A 2.5 kg floor robot runs into furniture at 0.27 m/s, and its visible front cover must yield by 4 mm, about 2 mm on a flank, and report the hit; we need 100,000 a year. From the robot's centre on the floor (x right, y forward, z up), it hangs on 6 mm sleeves at x ±60, y 128, free from z 24 to 27.1, and its ends ride over a rim at z 19.5, radius 150; springs push it forward at x ±28, y 157, z 26, and switch plungers end at x ±43, y 142.3, z 25. It carries a window (z 42 to 63), a soft buffer (z 16 to 29.5), a 1.6 mm sensor board of radius 157 about y 2.5 at z 50, and a strip screwed under its edge at z 15, all within 170 mm of the centre and below z 90.

The knock is ½ × 2.5 × 0.27² = 0.09 J, which the ABS wall takes: it is 2.2 mm thick, and 1.4 mm behind the buffer, whose soft strip spreads the blow. ABS also paints well. The mould opens forward, so tongues, spring seats, switch strikers and ribs all run along that pull. Slides from below form the lower edge, screw holes and slots.

Two tongues hang on the sleeves. Their slots are 6.3 mm wide at rest and flare to 7.3 mm, so the bumper centres itself yet can swing when hit on a flank. The slot ends stop it after 4 mm. Each tongue is 2.35 mm thick at its tip and thickens with draft, inside the 3.1 mm gap.

The strikers stop 0.5 mm short of the plungers, so play doesn't trip them. The lower band is struck about a centre 2.5 mm further forward than the upper one, so the buffer touches first and the step fades out at the sides. Four ribs bridge the window opening from behind, and grooves in them hold the board.

CAD program (FreeCAD, mm):

```python
"""Bumper."""

import math
import FreeCAD as App
import Part
from FreeCAD import Vector

SKIN = 2.2  # walls that show
RIB = 1.4
DRAFT = 0.6
SMALL_SCREW = 2.2  # thread-forming, ISO 7049
PILOT = 0.8  # of the screw's diameter
SEAM_Z = 19.5  # top of the rim that the bumper's ends ride over
BUMPER_R, BUMPER_Y, BUMPER_END_Y = 160, 2.5, 5.5
BUMPER_BOTTOM, HEIGHT = 15, 88
BUMPER_LIP_R = 153.5
CHIN_R, CHIN_Y, CREASE_Z = BUMPER_R, 5, 34.5  # the lower band stands forward and fades out at the ends
BAND_END = 12  # degrees from the cross axis
WINDOW_Z = (42, 63)
BUFFER_Z = (16, 29.5)
BUFFER_SUNK = 0.8
RETAINER_SCREW_R = 155
RETAINER_ANGLES = (30, 70, 110, 150)
BUMP_TRAVEL = 4
TONGUE_AT, TONGUE_W, TONGUE_Z, SLEEVE_D = (60, 128), 16, 24, 6
TONGUE_T = 2.35
BUMP_SPRING_X, BUMP_SPRING_Y, BUMP_SPRING_Z, BUMP_SPRING_D = 28, (136, 157), 26, 6
BUMP_SWITCH_AT = (43, 131, 25)
END_LEDGE_AT = (141, 35.5)
MULLIONS_X = (32, 96)
STRIP_Z = 50
STRIP_R = (145, 157)
SWITCH_H = 7
PLUNGER_OUT = 4.3
BUMP_GAP = 0.5
BOARD_T = 1.6
SIDES = (-1, 1)
OUTSIDE = BUMPER_R + 8
SLOPE = math.tan(math.radians(DRAFT))


def outline(*corners):
    """A polygon (radius, height); a third number at a corner rounds it."""
    points = [Vector(c[0], 0, c[1]) for c in corners]
    arcs, enters, leaves = [], [], []
    for i, corner in enumerate(corners):
        p = points[i]
        if len(corner) == 3:
            r = corner[2]
            u = (points[i - 1] - p).normalize()
            v = (points[(i + 1) % len(points)] - p).normalize()
            half = u.getAngle(v) / 2
            reach = r / math.tan(half)
            middle = p + (u + v).normalize() * (r / math.sin(half) - r)
            enters.append(p + u * reach)
            leaves.append(p + v * reach)
            arcs.append(Part.Arc(enters[-1], middle, leaves[-1]).toShape())
        else:
            enters.append(p)
            leaves.append(p)
            arcs.append(None)
    edges = []
    for i, arc in enumerate(arcs):
        if arc:
            edges.append(arc)
        edges.append(Part.LineSegment(leaves[i], enters[(i + 1) % len(points)]).toShape())
    return Part.Face(Part.Wire(edges))


def polar(r, angle, about=(0, 0)):
    return about[0] + r * math.cos(math.radians(angle)), about[1] + r * math.sin(math.radians(angle))


def both(*shapes):
    """The shapes and their mirror images on the left."""
    return [s for shape in shapes for s in (shape, shape.mirror(Vector(0, 0, 0), Vector(1, 0, 0)))]


def turned(*corners, at=(0, 0), start=-90, arc=360):
    """A section (radius, height) revolved about the vertical through at."""
    solid = outline(*corners).revolve(Vector(0, 0, 0), Vector(0, 0, 1), arc)
    solid.rotate(Vector(0, 0, 0), Vector(0, 0, 1), start)
    solid.translate(Vector(at[0], at[1], 0))
    return solid


def inward(x0, x1, z0, z1, tip, wall):
    """A rib from the wall to y = tip, where it is true to size; it widens toward the wall."""
    x0, x1 = sorted((x0, x1))
    grow = (OUTSIDE - tip) * SLOPE
    rib = Part.makeWedge(x0, tip, z0, z0 - grow, x0 - grow, x1, OUTSIDE, z1, z1 + grow, x1 + grow)
    return rib.common(wall)


RETAINER_SCREWS = [polar(RETAINER_SCREW_R, angle, (0, CHIN_Y)) for angle in RETAINER_ANGLES]


def band(r, centre_y, low, high, inside, outside, splay=0.05):
    """A strip of the bumper's wall between the bands' ends, rounded at its upper corners; its edges splay outward."""
    section = [(r - inside, low + inside * splay), (r + outside, low - outside * splay), (r + outside, high + outside * splay), (r - inside, high - inside * splay)]
    strip = turned(*section, at=(0, centre_y), start=BAND_END, arc=180 - 2 * BAND_END)
    lines = [e for e in strip.Edges if isinstance(e.Curve, Part.Line)]
    corners = sorted(lines, key=lambda e: e.CenterOfMass.z)[-2:]
    return strip.makeFillet(0.19 * (high - low), corners)


def bumper_room():
    upper_r, lower_r = BUMPER_R - SKIN, CHIN_R - SKIN
    upper = turned((0, 0), (upper_r, 0), (upper_r, HEIGHT - 4, 1.8), (BUMPER_LIP_R, HEIGHT - 3), (BUMPER_LIP_R, HEIGHT + 30), (0, HEIGHT + 30), at=(0, BUMPER_Y))
    lower = turned((0, 0), (lower_r, 0), (lower_r, CREASE_Z - 0.8), (lower_r - 5, CREASE_Z + 5.2), (0, CREASE_Z + 5.2), at=(0, CHIN_Y))
    return upper.fuse(lower).removeSplitter()


def tongue_slots():
    """They widen forward, so that the bumper centres itself at rest and floats sideways when it is hit."""
    x, y = TONGUE_AT
    near, near_r = (x, y + 0.15), SLEEVE_D / 2 + 0.15
    far, far_r = (x, y + BUMP_TRAVEL - 0.65), SLEEVE_D / 2 + 0.65
    lean = math.degrees(math.asin((near_r - far_r) / (far[1] - near[1])))
    back = [Vector(*polar(near_r, angle, near), TONGUE_Z - 1) for angle in (180 - lean, 270, lean)]
    front = [Vector(*polar(far_r, angle, far), TONGUE_Z - 1) for angle in (lean, 90, 180 - lean)]
    wire = Part.Wire([
        Part.Arc(*back).toShape(),
        Part.LineSegment(back[2], front[0]).toShape(),
        Part.Arc(*front).toShape(),
        Part.LineSegment(front[2], back[0]).toShape(),
    ])
    return both(Part.Face(wire).extrude(Vector(0, 0, 5)))


def make_bumper():
    bumper = turned((150, BUMPER_BOTTOM), (BUMPER_R, BUMPER_BOTTOM), (BUMPER_R, HEIGHT, 4.5), (BUMPER_LIP_R, HEIGHT, 1.6), (BUMPER_LIP_R, 60), (150, 60), at=(0, BUMPER_Y))
    chin = turned((150, BUMPER_BOTTOM), (CHIN_R, BUMPER_BOTTOM), (CHIN_R, CREASE_Z), (CHIN_R - 5, CREASE_Z + 6), (150, CREASE_Z + 6), at=(0, CHIN_Y))
    bumper = bumper.fuse(chin).removeSplitter()
    bumper = bumper.cut(Part.makeBox(400, 200 + BUMPER_END_Y, 100, Vector(-200, -200, 0)))
    bumper = bumper.cut(bumper_room())
    bumper = bumper.cut(band(BUMPER_R, BUMPER_Y, *WINDOW_Z, SKIN + 1, 1))
    bumper = bumper.cut(band(CHIN_R, CHIN_Y, *BUFFER_Z, BUFFER_SUNK, 2))
    bumper = bumper.cut(Part.makeBox(7, OUTSIDE - BUMPER_R + 5, 1.2, Vector(-3.5, BUMPER_R - 5, WINDOW_Z[1] - 1)))  # clears the window's gate
    bumper = bumper.removeSplitter()

    # Inside, all along the pull: tongues, end ledges, strikers, spring seats, screw blocks, ribs for the sensor board
    low_wall = Part.makeCylinder(CHIN_R - SKIN + 0.6, CREASE_Z - 1, Vector(0, CHIN_Y, 0))
    x = TONGUE_AT[0]
    ribs = both(inward(x - TONGUE_W / 2, x + TONGUE_W / 2, TONGUE_Z + 0.2, TONGUE_Z + 0.2 + TONGUE_T, TONGUE_AT[1] - 6, low_wall))
    for way in SIDES:
        ribs += both(inward(x + way * (TONGUE_W / 2 - 0.4), x + way * (TONGUE_W / 2 - 2), TONGUE_Z + 1, TONGUE_Z + 7, TONGUE_AT[1] - 5, low_wall))
    ribs += both(inward(END_LEDGE_AT[0], CHIN_R, SEAM_Z + 0.4, SEAM_Z + 0.4 + RIB, END_LEDGE_AT[1], low_wall))
    striker_y = BUMP_SWITCH_AT[1] + SWITCH_H + PLUNGER_OUT + BUMP_GAP
    x, z = BUMP_SWITCH_AT[::2]
    ribs += both(inward(x - 3, x + 3, z - 1.2, z + 1.2, striker_y, low_wall))
    x, z = BUMP_SPRING_X, BUMP_SPRING_Z
    for w, h in ((BUMP_SPRING_D + 1, RIB), (RIB, BUMP_SPRING_D + 1)):
        ribs += both(inward(x - w / 2, x + w / 2, z - h / 2, z + h / 2, BUMP_SPRING_Y[1], low_wall))
    tip = BUMP_SPRING_Y[1] - 4
    pin = Part.makeCone(1.8, 1.8 + (OUTSIDE - tip) * SLOPE, OUTSIDE - tip, Vector(x, tip, z), Vector(0, 1, 0))
    ribs += both(pin.common(low_wall))
    for x, y in RETAINER_SCREWS:
        ribs.append(inward(x - 2.3, x + 2.3, BUMPER_BOTTOM - 1, BUMPER_BOTTOM + 7, y - 2.3, low_wall))
    bumper = bumper.fuse(ribs).removeSplitter()
    bumper = bumper.cut(Part.makeBox(400, 200, BUMPER_BOTTOM, Vector(-200, 0, 0))).removeSplitter()

    high_wall = Part.makeCylinder(BUMPER_R - SKIN, HEIGHT, Vector(0, BUMPER_Y, 0))
    for x in MULLIONS_X:
        tip = BUMPER_Y + math.sqrt(STRIP_R[1] ** 2 - x**2) - 4.5
        ribs = both(inward(x - 0.9, x + 0.9, WINDOW_Z[0] - 3, WINDOW_Z[1] + 4, tip, high_wall))
        bumper = bumper.fuse(ribs).removeSplitter()
    bumper = bumper.cut(Part.makeCylinder(STRIP_R[1], BOARD_T + 0.15, Vector(0, BUMPER_Y, STRIP_Z)))
    bumper = bumper.cut(tongue_slots())
    pilot_r = PILOT * SMALL_SCREW / 2
    bumper = bumper.cut([Part.makeCone(pilot_r, pilot_r - 8 * SLOPE, 8, Vector(x, y, BUMPER_BOTTOM)) for x, y in RETAINER_SCREWS])
    return bumper.removeSplitter()


result = make_bumper()
Part.show(result)
```
